- Joins a robot's forearm tube to the reducer that rolls it. It stays on the reducer when the tube comes off.
- Datum: the reducer's output face, z = 0; angles from its pin.
- Reducer: 40 mm spigot 3 mm high, twelve M4 threads on a 57 mm circle from 15°, 3 mm pin at 28.5 mm radius. Case 111 mm across, 1 mm behind z = 0.
- Tube: joint face at z = 7; flange 105.5 × 5 mm, 80 mm H7 bore, twelve 3.4 mm holes on a 100 mm circle from 15°, 3 mm pin hole at 50 mm radius, 0°. It is fixed from outside.
- Cable sleeve: pressed-in head 40 × 8 mm, bore 25.5 mm.
- A 1 mm rubber ring, 109 mm across, covers the tube's screws.
- Load: 310 N m bending, 127 N m torque, peak.
- Spray booth. 300 a year.

Two bolt circles have to share a short ring, so the outer one is sunk. A groove from 80 to 106 mm across, with its floor at z = 7, takes the tube's flange. Its inner wall is the tube's pilot. Its outer wall, a skirt 2 mm thick and 8 mm deep, hides the 5 mm flange and 3 mm screw heads. The rubber ring lies flat on top.

The floor has twelve M3 threads right through, 7 mm long. Bending loads the worst screw with 4 × 310 / (12 × 0.1) = 1,030 N, under half its preload of about 2.2 kN. Friction at that preload holds about 200 N m of torque against 127.

The 40 mm bore centres the collar on the spigot and takes the sleeve's head, with 0.5 mm between them, up to a ledge at z = 11.5. Twelve sunk M4 screws hold the collar to the reducer. It is 110 mm across and 15 mm long, turned from 6061-T6, with a 3 mm gauge hole in the rim for zeroing.

The part in build123d (millimetres):

```python
"""Forearm collar."""

import math
from typing import NamedTuple
from build123d import *

GASKET = 1
PLAY = 0.03  # off a spigot in an H7 seat
RELIEF = 0.5  # beyond a spigot, so that only its pilot and the joint's face bear
BIG_DOWEL = (5, 10)
SMALL_DOWEL = (3, 8)
SMALL_GAUGE = 3
NOSE_RING, FORE_COLLAR_D, FORE_COLLAR_L = (111, 22), 110, 16  # the rear ring is the flange of the J4 reducer
X, Y, Z = Vector(1, 0, 0), Vector(0, 1, 0), Vector(0, 0, 1)
ADD = Mode.ADD
CUT = Mode.SUBTRACT
THREADS = {3: (0.5, 2.5, 3.4, 5.5), 4: (0.7, 3.3, 4.5, 7), 5: (0.8, 4.2, 5.5, 8.5), 6: (1, 5, 6.6, 10), 8: (1.25, 6.8, 9, 13),
           10: (1.5, 8.5, 11, 16), 12: (1.75, 10.2, 13.5, 18)}  # pitch, tap drill, clearance hole, cap head


def polar(r, angle, centre=(0, 0)):
    return centre[0] + r * math.cos(math.radians(angle)), centre[1] + r * math.sin(math.radians(angle))


def ring(pcd, count, start=0, centre=(0, 0)):
    return tuple(polar(pcd / 2, start + 360 * k / count, centre) for k in range(count))


def across(axis, at):
    """The plane square to an axis. Sketches on it read (y, z), (x, z) or (x, y)."""
    return Plane.YZ.offset(at) if axis == X else Plane.XZ.offset(-at) if axis == Y else Plane.XY.offset(at)


def up(z):
    return Pos(0, 0, z)


def spots(axis, at, points=((0, 0),)):
    return [across(axis, at).from_local_coords(p) for p in points]


def outline(*corners):
    """A face through corners (x, y), or (x, y, radius) where they are rounded."""
    points, runs = [Vector(c[0], c[1]) for c in corners], []
    for k, corner in enumerate(corners):
        here = points[k]
        back, on = (points[k - 1] - here).normalized(), (points[(k + 1) % len(points)] - here).normalized()
        if len(corner) == 2:
            runs.append([here])
            continue
        half, r = math.acos(back.dot(on)) / 2, corner[2]
        runs.append([here + back * (r / math.tan(half)), here + (back + on).normalized() * (r / math.sin(half) - r), here + on * (r / math.tan(half))])
    return joined(runs)


def joined(runs):
    edges = []
    for run, then in zip(runs, runs[1:] + runs[:1]):
        edges += [Edge.make_three_point_arc(*run)] if len(run) == 3 else []
        edges += [Edge.make_line(run[-1], then[0])] if (run[-1] - then[0]).length > 1e-6 else []
    face = Face(Wire(edges))
    return face if face.normal_at().Z > 0 else -face


def spun(profile, axis=Z, at=(0, 0, 0), mode=ADD):
    """Revolves a half section of (radius, station) corners about an axis through a point."""
    radial = Z if axis != Z and axis != -Z else X
    radial = X if abs(axis.dot(radial)) > 0.999 else (radial - axis * axis.dot(radial)).normalized()
    revolve(Plane(at, x_dir=radial, z_dir=radial.cross(axis)) * outline(*profile), Axis(at, axis), mode=mode)


class Holes(NamedTuple):
    mouths: list
    out: Vector  # the way out of the metal
    d: float
    depth: float
    kind: str = "plain"  # or "tapped" (blind), "through" (tapped right through), "fit" (H7)
    sink: tuple = (0, 0)  # counterbore: diameter, depth
    lead: float = 0  # chamfer at the mouth
    fine: float = 0  # pitch, if it isn't coarse

    @property
    def thread(self):
        """Pitch and tap drill."""
        return (self.fine, self.d - self.fine) if self.fine else THREADS[self.d][:2]

    @property
    def drilled(self):
        return self.depth + 2.5 * self.thread[0] if self.kind == "tapped" else self.depth


def clear(mouths, out, m, depth, sunk=0):
    return Holes(mouths, out, THREADS[m][2], depth, sink=(math.ceil(THREADS[m][3] + 0.5), sunk) if sunk else (0, 0))


def seat(mouths, out, d, depth, lead=0.5):
    return Holes(mouths, out, d, depth, "fit", lead=lead)


def gauge(mouth, out, d):
    return seat([Vector(mouth)], out, d, d, 0)


def drill(*patterns):
    for holes in patterns:
        r, (sink_d, sunk) = holes.d / 2, holes.sink
        mouth = [(sink_d / 2, 0), (sink_d / 2, -sunk), (r, -sunk)] if sunk else [(r + holes.lead, 0), (r, -holes.lead)] if holes.lead else [(r, 0)]
        core = holes.thread[1] / 2 if holes.kind == "tapped" else 0
        tip = [(core, -holes.depth), (core, -holes.drilled)] if core else []
        tool = Solid.revolve(Plane.XZ * outline((0, 0), *mouth, (r, -holes.depth), *tip, (0, -holes.drilled)), 360, Axis.Z)
        with Locations(*[Plane(p, z_dir=holes.out) for p in holes.mouths]):
            add(tool, mode=CUT)


class Reducer(NamedTuple):
    """Origin on the flange's seat, output toward +z."""
    flange: tuple  # diameter, thickness, bolt circle, screws, thread
    pilot: float
    depth: float
    upper: float
    out_z: float
    out: tuple  # diameter, bolt circle, screws, thread, spigot
    bore: float
    shaft: float
    end: tuple = ()  # input end: diameter, depth under the seat, bolt circle, thread
    foot: tuple = ()  # tapped holes in the underside: places, thread
    carrier: float = 0  # a cycloidal carrier runs right through, this wide
    groove: float = 0  # in the output's face, outside its screws: bore of the O-ring
    dowel: tuple = SMALL_DOWEL
    clock: float = 0  # the angle of the output's dowel
    sunk: float = 0  # of the flange's screws

    def rim(self, axis, at):
        return spots(axis, at, ring(self.flange[2], self.flange[3]))

    def face(self, axis, at):
        return spots(axis, at, ring(self.out[1], self.out[2], 180 / self.out[2]))

    def hub(self, at):
        return spots(Z, at, ring(self.end[2], 6))

    def pin(self, output):
        """Where the dowel of the case, or of the output, passes the joint's face."""
        return Vector(*polar(self.out[1] / 2, self.clock), self.out_z) if output else Vector(polar(self.flange[2] / 2, 180 + 180 / self.flange[3]))

    def pin_hole(self, output):
        return Holes([self.pin(output)], Z if output else -Z, self.dowel[0] + 0.02, self.dowel[1] / 2 + 1)

    def pin_seat(self, place, output=False):
        """The dowel's seat in the link that has the reducer at this place."""
        mouth = (place * Pos(self.pin(output))).position
        return seat([mouth], Plane(place).z_dir * (-1 if output else 1), self.dowel[0], self.dowel[1] / 2 + 1, 0)

    @property
    def flange_holes(self):
        return clear(self.rim(Z, self.flange[1]), Z, self.flange[4], self.flange[1], self.sunk)

    @property
    def out_holes(self):
        return Holes(self.face(Z, self.out_z), Z, self.out[3], 2.25 * self.out[3], "through")

    @property
    def end_holes(self):
        return Holes(self.hub(-self.end[1]), -Z, self.end[3], 2 * self.end[3], "through")

    @property
    def foot_holes(self):
        return Holes(spots(Z, -self.depth, self.foot[0]), -Z, self.foot[1], 2.4 * self.foot[1], "through")


SPIGOT_L = 3
SADDLE_ANGLES = (72, 155, 205, 288)
J1 = Reducer((182, 11, 166, 12, 6), 150, 26, 150, 19, (132, 100, 12, 8, 60), 42, 50, (58, 33, 50, 4), (ring(136, 6)[1:], 6), 118, groove=122, dowel=BIG_DOWEL, clock=90)
J3 = Reducer((142, 12, 131, 12, 5), 114, 28, 118, 22, (96, 70, 12, 6, 46), 36, 42, (47, 36, 41.5, 3), (tuple(polar(42, a) for a in SADDLE_ANGLES), 5), groove=84, dowel=BIG_DOWEL)
J4 = Reducer((*NOSE_RING, 100, 12, 4), 88, 36, 0, 23, (76, 57, 12, 4, 40), 29, 35, (42, 44, 35.5, 3), (tuple(polar(36, a) for a in SADDLE_ANGLES), 4), groove=66, sunk=4.5)
J5 = Reducer((95, 8, 84, 12, 3), 74, 5, 70, 37, (62, 46, 8, 4, 30), 21, 26, (31, 8, 26, 3), groove=54, sunk=3)
TUBE_PCD = 100
SKIRT = (106, 8)
COLLAR_HUB_D = 80
COLLAR_FACE = FORE_COLLAR_L - GASKET
COLLAR_FLOOR = COLLAR_FACE - SKIRT[1]
SLEEVES = {"J1": (J1.out[4], 12, 38, 34, 129), "J3": (J3.out[4], 7, 34, 31, 88), "J4": (J4.out[4], 8, 28, 25.5, 126), "J5": (J5.out[4], 4, 18, 15.5, 73), "guard": (44, 10, 38, 34, 145)}
SLEEVE_SEAT = {joint: SPIGOT_L + RELIEF + head_l for joint, (_, head_l, *_) in SLEEVES.items()}
COLLAR_HUB_R, COLLAR_WAY_R, COLLAR_R_OUT = (COLLAR_HUB_D - PLAY) / 2, SLEEVES["J4"][3] / 2 + 2.25, FORE_COLLAR_D / 2
COLLAR_PROFILE = [(J4.out[4] / 2 + 0.5, 0), (COLLAR_R_OUT - 0.4, 0), (COLLAR_R_OUT, 0.4), (COLLAR_R_OUT, COLLAR_FACE - 0.4), (COLLAR_R_OUT - 0.4, COLLAR_FACE),
                  (COLLAR_WAY_R, COLLAR_FACE), (COLLAR_WAY_R, SLEEVE_SEAT["J4"]), (J4.out[4] / 2, SLEEVE_SEAT["J4"]), (J4.out[4] / 2, 0.5)]
COLLAR_GROOVE = [(COLLAR_HUB_R - 0.6, COLLAR_FACE), (COLLAR_HUB_R, COLLAR_FACE - 0.6), (COLLAR_HUB_R, COLLAR_FLOOR), (SKIRT[0] / 2, COLLAR_FLOOR), (SKIRT[0] / 2, COLLAR_FACE)]
COLLAR_SCREWS, COLLAR_DOWEL = ring(TUBE_PCD, 12, 15), (TUBE_PCD / 2, 0)
COLLAR = dict(screws=clear(J4.face(Z, COLLAR_FACE), Z, J4.out[3], COLLAR_FACE, 3.5),
              dowel=J4.pin_seat(up(-J4.out_z), True),
              threads=Holes(spots(Z, COLLAR_FLOOR, COLLAR_SCREWS), Z, 3, COLLAR_FLOOR, "through"),
              tube_dowel=seat(spots(Z, COLLAR_FLOOR, [COLLAR_DOWEL]), Z, SMALL_DOWEL[0], SMALL_DOWEL[1] / 2 + 1, 0),
              gauge=gauge((0, COLLAR_R_OUT, COLLAR_FLOOR / 2), Y, SMALL_GAUGE))

with BuildPart() as collar:
    spun(COLLAR_PROFILE)
    spun(COLLAR_GROOVE, mode=CUT)
    drill(*COLLAR.values())

result = collar.part
```
